Design the spring that presses a robot's rear caster wheel onto the floor. The wheel hangs on a link that pivots in a fork, and the pivot's axis is the datum. The spring sits round a plastic arbor of 16.5 mm diameter on that axis, between two cheeks 32 mm apart. One end bears up against the flat underside of the fork's crown, 29 mm above the axis. The other bears against an upright face of the link, 13.25 mm to the side of the axis away from the wheel, which spans 17 to 32 mm below it. With the link level we need 2.7 N m, within 10 %. From there the link winds the spring up by 15 degrees or lets it out by 8. Dry, dusty floors; 2,000 a year.

A torsion spring round the pivot needs no room beyond the arbor. I wind it from 4 mm hard-drawn wire, 22.5 mm mean diameter, with just over six turns at 4.3 mm pitch. That is 30.5 mm long, inside the 32 mm between the cheeks, and the 18.5 mm bore leaves 2 mm over the arbor.

The coil alone gives 206,000 x 4^4 / (64 x 22.5 x 6.15) = 5.95 N m per radian, or 104 N mm a degree; the legs bring it to about 97. It is wound 35 degrees further open than it sits. About 7 go into seating the coil on the arbor, and the other 28 give 2.7 N m.

At full lift it carries 4.2 N m. The coil then sees 660 MPa, some 15 % more on its inside. The upper leg sees more at its root: the crown presses down on it with 4,200 / 18.3 = 230 N, 24.8 mm to the side of where it leaves the coil. That is 5.7 N m and about 905 MPa, or 1,040 with the same 15 %. So I order wire with a tensile strength of at least 1,500 MPa, and stay within 70 % of that, 1,050 MPa. Both legs are straight: one rises at 35 degrees to the crown, the other runs straight down the link's face. Each batch is checked on an arbor.

CAD program (CadQuery, mm):

```python
"""Caster torsion spring, drawn as it sits with the link level; it is wound 35 degrees further open."""

import math
import cadquery as cq


def polar(r, degrees):
    return r * math.cos(math.radians(degrees)), r * math.sin(math.radians(degrees))


TRAIL = 18
FORK_Z = 93
LINK_WEB_Z = (32, 47)
PIVOT = (TRAIL - 47, 64)
WIRE_D, COIL_D, COIL_PITCH, COIL_TURNS, SPRING_LEG_WAY = 4, 22.5, 4.3, 6, 35


def spring_path():
    """From the tip of the leg under the fork's crown, round the coils, to the tip of the leg behind the link's web."""
    turns, r = COIL_TURNS + (90 - SPRING_LEG_WAY) / 360, COIL_D / 2
    start = cq.Vector(-turns * COIL_PITCH / 2, *polar(r, 90 + SPRING_LEG_WAY))
    way = cq.Vector(0, *polar(1, SPRING_LEG_WAY))
    axis = cq.Plane(origin=(start.x, 0, 0), xDir=(0, start.y, start.z), normal=(1, 0, 0))
    coils = cq.Wire.makeHelix(COIL_PITCH, turns * COIL_PITCH, r).moved(cq.Location(axis))
    upper = (FORK_Z - PIVOT[1] - start.z - WIRE_D / 2 * way.y) / way.z
    last = coils.positionAt(1) - cq.Vector(0, 0, PIVOT[1] - LINK_WEB_Z[0] - 3)
    return start + way * upper, coils, last


first, coils, last = spring_path()
coil_start, coil_end = coils.positionAt(0), coils.positionAt(1)

spring = (
    cq.Workplane(cq.Plane(origin=coil_start, normal=coils.tangentAt(0)))
    .circle(WIRE_D / 2)
    .sweep(coils, isFrenet=True)
)
for root, tip in ((coil_start, first), (coil_end, last)):
    end = spring.faces("%PLANE").faces(cq.selectors.NearestToPointSelector(root.toTuple())).val()
    spring = spring.union(cq.Workplane(obj=cq.Solid.extrudeLinear(end, tip - root)))

result = spring
```
